In a pool cleaner, a ring gear inside a track wheel drives the brush roller through this gear.

- Ring gear: 52 inner teeth, module 2, 20 degrees, cut for a mate of 12 teeth with a profile shift of 0.4. The centres stand 40 mm apart; backlash is 0.6 mm, of which this gear's thinner teeth give 0.15 mm. The ring's tooth gaps narrow outward by 0.6 degrees a side.
- Roller's end: a hexagon 8 mm across flats and 14 mm long, narrowing outward by 0.6 degrees a side, with a pilot for a 2.9 mm screw. Its shoulder is the datum.
- The ring's teeth run from 0.5 to 21.5 mm beyond the shoulder, where the wheel's web closes them off. Their first 2 mm are thinned as a lead-in. Four snap tabs of the wheel's cap reach in through the web, to 18.9 mm beyond the shoulder and 46 to 49 mm from the wheel's axis, and sweep past the gear's end. The screw's head is 2.4 mm high.
- At assembly the wheel slides over this gear from outside, without a view of the teeth.
- Torque: 2.4 N m if the brush jams, at 120 rpm otherwise.
- Runs in pool water without grease. Yearly need: 60,000.

Unlubricated teeth in water call for acetal, moulded in one shot with its socket.

Twelve teeth at 20 degrees would be undercut without a shift of about 0.3, so the given 0.4 keeps their roots whole. The gear is 18 mm wide. At a jam the teeth carry 2.4 / 0.012 = 200 N. Over 13.5 mm of full contact, with a form factor of 0.3, that is about 25 MPa, less than half of acetal's yield.

The last 2 mm of each tooth are pointed on the outer side, so the wheel finds its way on blind.

The hexagonal socket is 14 mm deep and tapers with the shaft. A 2.2 mm floor closes it, and the screw's head sits in a recess beyond, ending at 18.6 mm, clear of the web. The gear itself ends 0.9 mm short of the cap's tabs; end play of 0.4 mm in the roller and 0.3 mm in the wheel can bring that down to 0.2 mm. Eight moulded lengths lie between gear and tabs, and 0.1 mm on each makes 0.8 mm, so the tabs can rub on the gear as drawn. It must become 1 mm shorter; the teeth then keep 12.5 mm of full contact, at about 27 MPa. Between socket and teeth, three pockets keep the plastic thin, so that the teeth don't sink out of shape. Three ribs between them carry the torque.

The part in FreeCAD (millimetres):

```python
"""Roller gear."""

import math
import FreeCAD as App
import Part
from FreeCAD import Vector

DRAFT = 0.6
SMALL_CLEAR = 3.3
MODULE = 2
PINION_TEETH = 12
SHIFT = 0.4
BACKLASH = 0.3  # half of it thins this gear's teeth; the ring's gaps, 0.45 wider, make the whole 0.6
GEAR_WIDTH = 18
GEAR_SOCKET = 14
GEAR_HEXAGON = 8
TOOTH_LEAD = 2
SHAFT = 8


def hexagon(across_flats, z):
    return Part.makePolygon([polar(across_flats / math.sqrt(3), math.radians(60 * k), z) for k in (0, 1, 2, 3, 4, 5, 0)])


def polar(r, angle, z):
    return Vector(r * math.cos(angle), r * math.sin(angle), z)


def lean(length, draft=DRAFT):
    return abs(length) * math.tan(math.radians(draft))


def fin(length, degrees, thick, root, tip):
    """A rib from the axis outward in plan, thick at its root."""
    def section(z):
        half = thick / 2 - lean(z - root)
        return Part.makePolygon([Vector(0, -half, z), Vector(length, -half, z), Vector(length, half, z),
                                 Vector(0, half, z), Vector(0, -half, z)])

    rib = Part.makeLoft([section(root), section(tip)], True, True)
    return rib.rotated(Vector(0, 0, 0), Vector(0, 0, 1), degrees)


def toothed(teeth, flank, z):
    """An outline at z with a tooth on +x. flank: three (radius, half angle) from root to tip."""
    edges = []
    for k in range(teeth):
        mid, step = k * math.tau / teeth, math.tau / teeth
        rising = [polar(r, mid - a, z) for r, a in flank]
        falling = [polar(r, mid + a, z) for r, a in reversed(flank)]
        root, root_angle = flank[0]
        edges += [
            Part.Arc(*rising).toShape(),
            Part.Arc(rising[-1], polar(flank[-1][0], mid, z), falling[0]).toShape(),
            Part.Arc(*falling).toShape(),
            Part.Arc(falling[-1], polar(root, mid + step / 2, z), polar(root, mid + step - root_angle, z)).toShape(),
        ]
    return Part.Wire(edges)


def gear_body(teeth, root, tip, play, start, end):
    """Involute teeth, thicker by play at start, that thin by the draft toward end and are pointed there."""
    pressure = math.radians(20)
    base = MODULE * teeth / 2 * math.cos(pressure)

    def involute(a):
        return math.tan(a) - a

    def section(z, thinner=0.0, under_root=0.0, under_tip=0.0):
        inset = lean(z - start)
        thick = MODULE * (math.pi / 2 + 2 * SHIFT * math.tan(pressure)) + play - 2 * inset / math.cos(pressure) - thinner

        def angle(r):
            return thick / (MODULE * teeth) + involute(pressure) - involute(math.acos(min(base / r, 1)))

        low, high = root - inset - under_root, tip - inset - under_tip
        return toothed(teeth, [(r, angle(r)) for r in (low, (low + high) / 2, high)], z)

    return Part.makeLoft([section(start), section(end - TOOTH_LEAD), section(end, 1, 0.1, 1.6)], True, True)


socket = Part.makeLoft([hexagon(GEAR_HEXAGON + 0.1, 0),
                        hexagon(GEAR_HEXAGON + 0.1 - 2 * lean(GEAR_SOCKET), GEAR_SOCKET)], True, True)
hole = SMALL_CLEAR

pitch_r = MODULE * PINION_TEETH / 2
pockets = Part.makeCone(8.1, 8.3, GEAR_WIDTH - 3, Vector(0, 0, 3))
pockets = pockets.cut(Part.makeCone(6.4, 6.2, GEAR_WIDTH - 3, Vector(0, 0, 3)))
pockets = pockets.rotated(Vector(0, 0, 0), Vector(0, 0, 1), 180)  # the seam lies in a rib
for a in (60, 180, 300):
    pockets = pockets.cut(fin(10, a, 2.2, 2, GEAR_WIDTH + 1))

gear = gear_body(PINION_TEETH, pitch_r - MODULE * (1.25 - SHIFT), pitch_r + MODULE * (1 + SHIFT), -BACKLASH / 2, 0, GEAR_WIDTH)
gear = gear.cut(pockets)
gear = gear.cut(socket)
gear = gear.cut(Part.makeCone((SHAFT + 1.4) / 2, (SHAFT + 1.4) / 2 - 0.8, 0.8))
gear = gear.cut(Part.makeCylinder(6.4 / 2, GEAR_WIDTH - GEAR_SOCKET - 2.2, Vector(0, 0, GEAR_SOCKET + 2.2)))
gear = gear.cut(Part.makeCylinder(hole / 2, GEAR_WIDTH))

result = gear
Part.show(result)
```
